Heavy connectors are screwed to the outside of a cable duct made of 3 mm sheet. The sheet is too thin to hold their screws through years of plugging and unplugging, and nobody can hold a nut inside once the duct is closed. Design what gives the screws their hold. Two per machine, 40 a year.

Take the connector's middle as datum. The duct wall has a 120 x 40 mm window with 3 mm corners, and two 6.6 mm holes 75 mm to either side. The connector's insert, 118 x 38 mm, reaches 15 mm in from the wall's outer face. Its flange is 4 mm thick, and the screws are M6 x 16. Reckon with 200 N when someone pulls a plug.

The screws need thread behind the sheet, and the insert must pass through. A flat frame welded to the inside of the wall does both and stiffens the sheet round its window.

It is cut from 6.35 mm S235. After 4 mm of flange and 3 mm of wall, an M6 x 16 screw has 9 mm left, so it fills all six turns and stands out by under 3 mm. At 200 N the two screws carry 100 N each.

The frame's window repeats the wall's 120 x 40, so the insert keeps 1 mm all round. Outside it measures 175 x 65: 12.5 mm of steel above and below the window, and as much from each screw's centre to the end. The M6 holes lie 75 mm either side of the middle. It is painted with the duct after welding.

The model, in build123d:

```python
"""Plug frame."""

from collections import namedtuple
from build123d import *

Section = namedtuple("Section", "w h wall corner", defaults=(0, 0))  # lying: wide by high; standing: along x by along y
PLATE_6 = 6.35
UP = (0, 0, 1)
AHEAD = (1, 0, 0)
FAR = (0, 1, 0)
PLUG = Section(130, 50, 0, 6)
PLUG_SCREWS = 150
PLUG_WINDOW, PLUG_FRAME = Section(PLUG.w - 10, PLUG.h - 10, 0, 3), Section(175, 65, 0, 6)


def facing(point, way, x=None):
    """The place at a point whose z points that way."""
    return Plane(point, x_dir=x or (FAR if abs(way[0]) > 0.5 else AHEAD), z_dir=way).location


def about(middle, size):
    return middle - size / 2, middle + size / 2


def plane_across(axis, at):
    """Sketch plane square to an axis; it reads (y, z), (x, z) or (x, y)."""
    return {"X": Plane.YZ.offset(at), "Y": Plane.XZ.offset(-at), "Z": Plane.XY.offset(at)}[axis]


def pull(sketch, axis, span, mode=Mode.ADD):
    extrude(sketch.sketch, amount=span[1] - span[0], dir={"X": AHEAD, "Y": FAR, "Z": UP}[axis], mode=mode)


def bar(section, axis, span, at=(0, 0), mode=Mode.ADD):
    """A length of flat bar or hollow section."""
    with BuildSketch(plane_across(axis, span[0])) as sketch:
        with Locations(at):
            Rectangle(section.w, section.h)
            if section.corner:
                fillet(sketch.vertices(), section.corner)
            if section.wall:
                RectangleRounded(section.w - 2 * section.wall, section.h - 2 * section.wall, section.corner - section.wall, mode=Mode.SUBTRACT)
    pull(sketch, axis, span, mode)


def rounds(points, way, d, length, mode=Mode.ADD):
    with Locations(*[facing(point, way) for point in points]):
        Cylinder(d / 2, length, align=(Align.CENTER, Align.CENTER, Align.MIN), mode=mode)


def holes(points, way, d, depth):
    rounds(points, way, d, depth, Mode.SUBTRACT)


with BuildPart() as frame:
    bar(PLUG_FRAME, "Z", (0, PLATE_6))
    bar(PLUG_WINDOW, "Z", (0, PLATE_6), mode=Mode.SUBTRACT)
    holes([(x, 0, 0) for x in about(0, PLUG_SCREWS)], UP, 6, PLATE_6)

result = frame.part
```
